The last gear of a robot's wheel drive turns the axle with up to 140 N m, both ways, at up to 290 rpm. It meshes with a hardened 17-tooth pinion of module 1.5 and 15 degree left-hand helix, which spans -3 to 22 along the axis; the axes are 79.2 mm apart and the ratio is 5 to 1.

Zero is the shoulder on the axle, 42 mm across, against which the gear stands. The axle's seat is 36.03 across, with a 10 x 8 x 22 key centred at 15. A spacer ring, 40.2 outside, presses on the gear's other end at 30.

The gear runs in a closed case, splashed with oil by the pinion. Weight matters, as there are four on each robot. Plan for 160 a year.

Ratio and axis distance fix 85 teeth and a pitch diameter of 132 mm. At 140 N m the teeth carry 140 / 0.066 = 2.1 kN, with 570 N of thrust from the helix, which the shoulder and the spacer take.

The pinion's hard flanks need an equal partner, so the gear is 16MnCr5, hobbed and carburised, with the bore ground afterwards. Hobbing takes 0.1 mm off the teeth for backlash, as they aren't ground.

The rim is 20 wide, inside the pinion's 25, and keeps 7 mm under the teeth. A 6 mm web with six 20 mm holes saves weight. The hub is 54 across and 30 long: it holds the whole key and leaves 5.7 mm over the keyway. The 36 bore is a press fit on the 36.03 seat.

The part in FreeCAD (millimetres):

```python
"""Output gear."""

import FreeCAD as App
import Part
from FreeCAD import Vector
from math import acos, atan2, cos, degrees, pi, radians, sin, tan


def polar(r, angle, z=0):
    return Vector(r * cos(radians(angle)), r * sin(radians(angle)), z)


def ring_of(d, count, start=0):
    return [polar(d / 2, start + 360 * k / count) for k in range(count)]


LEAD_IN = 0.5
HELIX, BACKLASH = 15, 0.1  # off each gear's teeth, which are hardened after hobbing and not ground
OUTPUT_TEETH = (1.5, 85, HELIX, 0, 20)


def pitch_d(teeth):
    return teeth[0] * teeth[1] / cos(radians(HELIX))


OUTPUT_BORE = 36
GEAR_KEY = (10, 8, 22, 13, 15)
OUTPUT_WEB = (54, 114, 7, 13, 30)  # hub, inside of the rim, web from and to, end of the hub


def turned(profile):
    """Revolves a closed profile of (diameter, z) about Z."""
    points = [Vector(d / 2, 0, z) for d, z in profile]
    face = Part.Face(Part.makePolygon(points + points[:1]))
    return face.revolve(Vector(0, 0, 0), Vector(0, 0, 1), 360)


def keyway_top(key):
    return key[3] + key[1] + 0.3


def helical(teeth, hole):
    """An involute helical rim, 20 degrees, with a tooth on +x at its first face."""
    module, count, helix, z0, z1 = teeth
    r, pressure = pitch_d(teeth) / 2, atan2(tan(radians(20)), cos(radians(helix)))
    base, root, tip = r * cos(pressure), r - 1.25 * module, r + module

    def half(at):
        roll = acos(base / at)
        return degrees(pi / 2 / count - BACKLASH / 2 / r + tan(pressure) - pressure - tan(roll) + roll)

    edges = []
    radii = (root, root + 0.4 * (tip - root), tip)
    for k in range(count):
        a, b = 360 * k / count, 360 * (k + 1) / count
        rising = [polar(q, a - half(q), z0) for q in radii]
        falling = [polar(q, a + half(q), z0) for q in reversed(radii)]
        edges += [
            Part.Arc(*rising).toShape(),
            Part.makeLine(rising[-1], falling[0]),
            Part.Arc(*falling).toShape(),
            Part.makeLine(falling[-1], polar(root, b - half(root), z0)),
        ]

    spine = Part.Wire([Part.makeLine(Vector(0, 0, z0), Vector(0, 0, z1))])
    guide = Part.makeHelix(2 * pi * r / tan(radians(helix)), z1 - z0, r)
    guide.translate(Vector(0, 0, z0))
    sweep = Part.BRepOffsetAPI.MakePipeShell(spine)
    sweep.setAuxiliarySpine(guide, True, 0)
    sweep.add(Part.Wire(edges))
    sweep.build()
    sweep.makeSolid()
    return sweep.shape().cut(Part.makeCylinder(hole / 2, z1 - z0 + 2, Vector(0, 0, z0 - 1)))


OUTPUT_HOLES = ring_of(84, 6, 30)

hub, rim, web_0, web_1, end = OUTPUT_WEB
gear = turned([
    (hub, 0),
    (hub, web_0),
    (rim, web_0),
    (rim, web_1),
    (hub, web_1),
    (hub, end - LEAD_IN),
    (hub - 2 * LEAD_IN, end),
    (OUTPUT_BORE + 2 * LEAD_IN, end),
    (OUTPUT_BORE, end - LEAD_IN),
    (OUTPUT_BORE, LEAD_IN),
    (OUTPUT_BORE + 2 * LEAD_IN, 0),
])
keyway = Part.makeBox(keyway_top(GEAR_KEY), GEAR_KEY[0], end, Vector(0, -GEAR_KEY[0] / 2, 0))
holes = [Part.makeCylinder(20 / 2, end, at) for at in OUTPUT_HOLES]
gear = gear.cut([keyway] + holes)

result = gear.fuse(helical(OUTPUT_TEETH, rim))
Part.show(result)
```
